- Outer side cover of a hinged robot half, which other modules bolt to. Datum: hinge axis, x toward the end face.
- The body below has a 36.2 mm radius round the hinge and straight sides to x = 60.4. M2 threads at (6.4, ±33.3), (-31.8, 0) and (57.2, ±29.7).
- A 34.4 mm contact board lies centred at x = 24.2, level with the body's rim. Its contacts stand 2.55 mm above the rim and must stay just below the cover's surface.
- The board's carrier hangs from the cover by M2 cap screws at (39.4, ±15.2).
- Docking: steel inserts, M3 inside M5 x 0.5, at (55.5, 24.4), (-0.2, 31.3), (-7.1, -24.4) and (48.6, -31.3). Up to 25 N pull on one.
- Nothing may stand proud of the outside. Handled daily, indoors; keep it light.
- 200 a year.

The contacts settle the thickness. They stand 2.55 mm above the rim, so a plate 2.66 mm thick covers them by 0.1 mm. Sheet is not stocked in that thickness, so 3 mm sheet is faced down to it. Aluminium 6061-T6 holds the fine M5 x 0.5 thread of the inserts, which get nearly the full 2.66 mm to grip in.

The sheet is milled inside first. A pocket 1.2 mm deep takes out mass and leaves a 1.46 mm skin. Pads of full thickness stay round the inserts, the screws and the board's carrier, with a patch beside the hinge and a rim at least 3 mm wide.

The window is 32.4 mm across, so it overlaps the edge of the 34.4 mm board. The five body screws are countersunk, and the two carrier screws have counterbores 4 mm wide and 2 mm deep, so that every head lies flush. The outer edge is broken by 0.3 mm for the hands. That alone would leave the two upright corners at x = 60.4 sharp, so they are broken by 0.3 mm too. Four small countersunk holes round the window and one beside it complete the plate.

The part in CadQuery (millimetres):

```python
"""Encoder cover."""

import math
import cadquery as cq

SIDE = 72.4
HALF = SIDE / 2
END = 60.4  # hinge to the body's end face
FRAME_T = 6.35
FRAME_X = END - FRAME_T
COVER_T = 2.66
BORE = 32.4  # side window
WINDOW_X = END - HALF
EDGE = 0.3  # edge breaks and lead-ins
CLEAR = {1.6: 1.8, 2: 2.2, 2.5: 2.7, 3: 3.4}
SINK = 4.5  # ISO 10642 M2


def ring_of(radius, count, start=0):
    return [(radius * math.cos(math.radians(start + 360 * k / count)), radius * math.sin(math.radians(start + 360 * k / count))) for k in range(count)]


def quarters(a, b, x=0):
    return [(x + a, b), (x - b, a), (x - a, -b), (x + b, -a)]


def both_sides(x, y):
    return [(x, y), (x, -y)]


DOCK_A, DOCK_B = 31.3, 24.4  # iMobot docking pattern, for countersunk M3x8
INSERT_D = 5
COVER_INSERTS = quarters(DOCK_A, DOCK_B, WINDOW_X)
SENSOR_HOLES, SENSOR_HOLE, SENSOR_SINK = [(WINDOW_X + x, y) for x, y in ring_of(17.8, 4, 45)], 1.6, 2.1
CORNER_SCREWS = both_sides(END - FRAME_T / 2, 29.7)
CHEEK_SCREWS = [*both_sides(6.4, 33.3), (-31.8, 0)]
EAR, EAR_BORE, EAR_DEPTH = 15.2, 4, 2
CARRIER_SCREWS = both_sides(WINDOW_X + EAR, EAR)
SPARE_HOLE = (23.3, 28.6)
COVER_POCKET = 1.2
COVER_RIM = 3
COVER_PAD = 4.2
POCKET_R = 3.5
MODULE = 0.8
WORM_PD = 9.2
HINGE_TEETH = 45
CARRIER_R = 18.5
CARRIER_EAR = 3
HINGE_Y = -(HINGE_TEETH * MODULE + WORM_PD) / 2
BLOCK_SCREWS = [(14.2, -19.6), (-14.2, -19.6)]
BLOCK_T = 4
BLOCK_FOOT = 5.3
BLOCK_END = BLOCK_SCREWS[0][0] + BLOCK_T / 2


def d_outline(radius, end):
    return (
        cq.Workplane("XY")
        .moveTo(0, -radius)
        .lineTo(end, -radius)
        .lineTo(end, radius)
        .lineTo(0, radius)
        .threePointArc((-radius, 0), (0, -radius))
        .close()
    )


def span(x0, x1, y0, y1, radius, height):
    return (
        cq.Workplane("XY")
        .center((x0 + x1) / 2, (y0 + y1) / 2)
        .rect(x1 - x0, y1 - y0)
        .extrude(height)
        .edges("|Z")
        .fillet(radius)
    )


def cover_pocket():
    """Saves weight inside the cover, round the pads for screws, inserts and the board's carrier, and the patch beside the hinge."""
    room = (
        d_outline(HALF - COVER_RIM, FRAME_X)
        .extrude(COVER_POCKET)
        .faces(">Z")
        .workplane()
        .pushPoints(COVER_INSERTS + CHEEK_SCREWS)
        .hole(2 * COVER_PAD)
        .cut(span(-HALF, BLOCK_END + COVER_RIM, -HALF, HINGE_Y + BLOCK_FOOT + COVER_RIM, COVER_PAD, COVER_POCKET))
        .moveTo(WINDOW_X, 0)
        .hole(2 * CARRIER_R)
    )
    for x, y in CARRIER_SCREWS:
        ear = (
            cq.Workplane("XY")
            .moveTo((x + WINDOW_X) / 2, y / 2)
            .slot2D(math.hypot(x - WINDOW_X, y) + 2 * CARRIER_EAR, 2 * CARRIER_EAR, math.degrees(math.atan2(y, x - WINDOW_X)))
            .extrude(COVER_POCKET)
        )
        room = room.cut(ear)
    # the outline as a cutter leaves it, with its corners rounded
    return (
        room.faces(">Z")
        .wires()
        .toPending()
        .offset2D(-POCKET_R)
        .offset2D(POCKET_R)
        .extrude(-COVER_POCKET, combine=False)
    )


def cover_blank():
    return (
        d_outline(HALF, END)
        .extrude(COVER_T)
        .cut(cover_pocket())
        .edges("|Z")
        .edges(">X")
        .chamfer(EDGE)  # the two upright corners at the end face
        .faces(">Z")
        .edges()
        .chamfer(EDGE)
        .faces(">Z")
        .workplane()
        .moveTo(WINDOW_X, 0)
        .cskHole(BORE, BORE + 2 * EDGE, 90)
        .pushPoints(CORNER_SCREWS + CHEEK_SCREWS)
        .cskHole(CLEAR[2], SINK, 90)
        .pushPoints(COVER_INSERTS)
        .hole(INSERT_D)
        .pushPoints(SENSOR_HOLES)
        .cskHole(SENSOR_HOLE, SENSOR_SINK, 90)
        .pushPoints(CARRIER_SCREWS)
        .cboreHole(CLEAR[2], EAR_BORE, EAR_DEPTH)
    )


cover = cover_blank().faces(">Z").workplane().pushPoints([SPARE_HOLE]).cskHole(CLEAR[2], SINK, 90)

result = cover
```
